Design the front enclosure of a router's cutting head, 40 a year. It wraps a carriage plate 366 mm wide, 560 mm high and 20 mm thick. Datum: the plate's back face and lower edge.

- The plate's side edges have M6 threads 10 mm forward, 160 and 420 mm up.
- The Z motor ends 745 mm up. The spindle's cable loop swings 370 mm forward.
- The spindle must stay reachable from the front and below, and its fan needs air.
- The beam passes right behind the plate, up to 360 mm high.
- A rear box 363 mm wide starts 378 mm up. Its M6 nuts, heads 1.5 mm proud, sit 19 mm back and 690 mm up.
- Two chip screens go behind the front vents, each on two M6 screws 90 mm either side of the middle and 40 mm off its vent row.
- A separate flat lid closes the top.

One 1.5 mm sheet of DC01 wraps round the front with four 45 degree bends. It is 369 mm wide outside, so its 366 mm inside fits the plate, and 430 mm deep in front of the plate's back, which clears the cable loop.

The top edge is 778 mm up, 33 mm over the motor. The front begins 238 mm up, and the sides slope down from there toward the plate, so the spindle's lower end stays open to hands and air.

Below 390 mm the sides stop at the plate's back, clear of the beam. Above that they run 52 mm further and lap over the rear box. The 1.5 mm gap on each side there is filled by the nuts' heads, so the screws don't pull the sheet in.

Slots of 58 x 9 mm, eight in the front and eight in each side, give 125 cm² of vent before the screens are fitted. The front also has four 6.6 mm holes for the screens.

The part in FreeCAD (millimetres):

```python
"""Hood. Origin in the middle of the front's lower edge, on its outer face; y runs to the rear.

The carriage plate's back is at y = 430, its lower edge at z = -238.
"""

import math
import FreeCAD as App
import Part
from FreeCAD import Vector

UP = Vector(0, 0, 1)
RIGHT = Vector(1, 0, 0)
BACK = Vector(0, 1, 0)
GANTRY_Y = 950
SKIN = 1.5
PAD_T = 10
CLEAR = {4: 4.5, 5: 5.5, 6: 6.6, 8: 9, 10: 11}
COVER_HOLE = 7.5
BLOCK_H = 40
BEAM_TUBE = (200, 320, 8, 10)
BEAM_Y = GANTRY_Y + 80
BEAM_FRONT = BEAM_Y - BEAM_TUBE[0] / 2
HEAD_Y, HEAD_Z = BEAM_FRONT - PAD_T - BLOCK_H, 1160
CARRIAGE = (366, 560, 20)
HOOD_W, HOOD_Y, HOOD_Z, HOOD_H, HOOD_D, HOOD_BEVEL = CARRIAGE[0] + 2 * SKIN, GANTRY_Y - 500, 1398, 540, 482, 22
HOOD_STEP, HOOD_SKIRT, HOOD_TOE = 152, 208, 45
HOOD_BACK = HEAD_Y - HOOD_Y
HOOD_SCREW_VS, HOOD_TIE = (160, 420), (HEAD_Y + 19, 1850)  # the top screws tie the hood to the rear box
SCREEN_SCREWS = [(90, 40), (-90, 40)]
LOUVRE, LOUVRE_PITCH, FRONT_LOUVRES, SIDE_LOUVRES, SLANT_LOUVRES = (58, 9), 80, (84, 465), (200, 462), (185, -8)


def holes(points, d, depth, direction):
    return [Part.makeCylinder(d / 2, depth, Vector(*p), direction) for p in points]


def side_cut(points):
    """Prism across the whole width, from its (y, z) outline."""
    corners = [Vector(-HOOD_W, y, z) for y, z in points]
    return Part.Face(Part.makePolygon(corners + corners[:1])).extrude(RIGHT * (2 * HOOD_W))


def folded_sheet(points, t, z, height):
    """Upright sheet of thickness t inside a line that turns left at each bend; the inner radius is t."""
    outer = [Vector(x, y, 0) for x, y in points]
    normals = [UP.cross(b - a).normalize() for a, b in zip(outer, outer[1:])]
    inner = [p + (m + n) * (t / (1 + m.dot(n))) for p, m, n in zip(outer, normals[:1] + normals, normals + normals[-1:])]
    sheet = Part.Face(Part.makePolygon(outer + inner[::-1] + outer[:1])).extrude(UP * height)
    for corners, r in ((inner, t), (outer, 2 * t)):
        bends = [e for e in sheet.Edges
                 if any(math.hypot(e.CenterOfMass.x - p.x, e.CenterOfMass.y - p.y) < 0.01 for p in corners[1:-1])]
        sheet = sheet.makeFillet(r, bends)
    return sheet.translated(Vector(0, 0, z))


def hood_plan():
    w = HOOD_W / 2
    return [(-w, HOOD_D), (-w, HOOD_BEVEL), (HOOD_BEVEL - w, 0), (w - HOOD_BEVEL, 0), (w, HOOD_BEVEL), (w, HOOD_D)]


knee, toe, low = HOOD_BEVEL + 8, HOOD_BACK - HOOD_TOE, -HOOD_SKIRT
slant = -math.degrees(math.atan2(HOOD_SKIRT, toe - knee))
row = [(i - 1.5) * LOUVRE_PITCH for i in range(4)]
length, height = LOUVRE

hood = folded_sheet(hood_plan(), SKIN, low, HOOD_SKIRT + HOOD_H)
hood = hood.cut(side_cut([(0, 0), (knee, 0), (toe, low), (0, low)]))  # opening for the spindle
hood = hood.cut(side_cut([(HOOD_BACK, low), (HOOD_D, low), (HOOD_D, HOOD_STEP), (HOOD_BACK, HOOD_STEP)]))  # room for the beam

cuts = []
for z in FRONT_LOUVRES:  # vents in the front
    for x in row:
        cuts.append(Part.makeBox(length, 4 * SKIN, height, Vector(x - length / 2, -2 * SKIN, z - height / 2)))
for (y, z), angle in ((SIDE_LOUVRES, 0), (SLANT_LOUVRES, slant)):  # vents in both sides
    for u in row:
        vent = Part.makeBox(2 * HOOD_W, length, height, Vector(-HOOD_W, u - length / 2, -height / 2))
        vent.rotate(Vector(0, 0, 0), RIGHT, angle)
        vent.translate(Vector(0, y, z))
        cuts.append(vent)
cuts += holes([(-HOOD_W, HOOD_BACK - CARRIAGE[2] / 2, HEAD_Z + v - HOOD_Z) for v in HOOD_SCREW_VS], COVER_HOLE, 2 * HOOD_W, RIGHT)
cuts += holes([(-HOOD_W, HOOD_TIE[0] - HOOD_Y, HOOD_TIE[1] - HOOD_Z)], COVER_HOLE, 2 * HOOD_W, RIGHT)
cuts += holes([(x, 0, row_z + s * z) for row_z, s in zip(FRONT_LOUVRES, (-1, 1)) for x, z in SCREEN_SCREWS], CLEAR[6], 2 * SKIN, BACK)

result = hood.cut(cuts).removeSplitter()
Part.show(result)
```
